Design the metal base that carries one antenna rod, in its insulator, on the top ring of a satellite. It also earths the braid of the antenna's cable, which comes up through it.

Heights are from the ring's top face. The ring is 4.76 mm thick with a 10.5 mm hole, and can be reached from below before it is fitted. A cover's shoulder lies at 29.2 mm, with an open notch 48 mm wide round your part. The insulator's screws are driven from above the cover.

The insulator has a shank of 16.9 mm, 9 mm long, and a 42 mm flange held by four M3 screws, 18 mm from the axis. Beneath the shank lie a 0.5 mm ferrule flange and a wave washer that needs 0.8 mm. The ferrule's sleeve is 5.9 mm in diameter.

At 20 g the rod pulls 20 N sideways, 230 mm above the insulator's foot. Need: 64 a year.

Everything here is round about one axis, so the socket is turned from aluminium 6061-T6 bar. Aluminium also carries the braid's earth to the ring; the seat for the ferrule stays bare.

The top stands at 32 mm, just above the cover's shoulder, so the four M3 screws can be reached. The 42 mm flange matches the insulator and leaves at least 3 mm to the notch. It is 5 mm thick and tapped through. The bore is 17 mm wide and 10.3 mm deep: 9 for the shank, 0.8 for the washer and 0.5 for the ferrule.

Below the flange the body tapers from 32 to 22 mm. An M10 × 1 stud, 15 mm long, passes the ring and takes a full nut. A 6 mm hole runs through it for the ferrule.

The rod's pull gives 20 × 262 = 5,200 N mm at the ring. Over the foot's 11 mm radius that is 480 N in the stud, about 16 MPa at its thinnest section.

CAD program (CadQuery, mm):

```python
"""Inner socket."""

import cadquery as cq

PITCH = {3: 0.5, 4: 0.7, 5: 0.8, 6: 1, 8: 1.25, 10: 1, 12: 1, 16: 1.5, 24: 1.5, 30: 1.5}  # fine threads from M10 up
DIAGONALS = (45, 135, 225, 315)
LEAD_IN = 0.5
FEED_HOLE = 6
INNER_SOCKET = dict(stud=10, stud_l=15, foot=22, neck=32, h=32, flange=42)
SOCKET_LIP = 5
SHANK_D = 17
SHANK_L = 9
WAVE_GAP = 0.8
SOCKET_DEPTH = SHANK_L + WAVE_GAP + LEAD_IN
INSULATOR_SCREW_EDGE = 3


def stud(m, length, shoulder=0, way=1):
    """The outline of a threaded stud from its shoulder to its tip, with relief and chamfer."""
    pitch = PITCH[m]
    root, relief = m / 2 - 0.7 * pitch, 2 * pitch
    return [(r, shoulder + way * z) for r, z in ((root, 0), (root, relief), (m / 2, relief), (m / 2, length - 0.7 * pitch), (root, length))]


size = INNER_SOCKET

h, lip, seat = size["h"], size["h"] - SOCKET_LIP, size["h"] - SOCKET_DEPTH
socket = (
    cq.Workplane("XZ")
    .polyline([
        (FEED_HOLE / 2, -size["stud_l"]),
        *stud(size["stud"], size["stud_l"], 0, -1)[::-1],
        (size["foot"] / 2, 0),
        (size["neck"] / 2, lip),
        (size["flange"] / 2, lip),
        (size["flange"] / 2, h),
        (SHANK_D / 2 + LEAD_IN, h),
        (SHANK_D / 2, h - LEAD_IN),
        (SHANK_D / 2, seat),
        (FEED_HOLE / 2, seat),
    ])
    .close()
    .revolve(360, (0, 0, 0), (0, 1, 0))
    .faces(">Z")
    .workplane(origin=(0, 0, h))
    .polarArray(size["flange"] / 2 - INSULATOR_SCREW_EDGE, DIAGONALS[0], 360, len(DIAGONALS))
    .hole(3, SOCKET_LIP)
)

result = socket
```
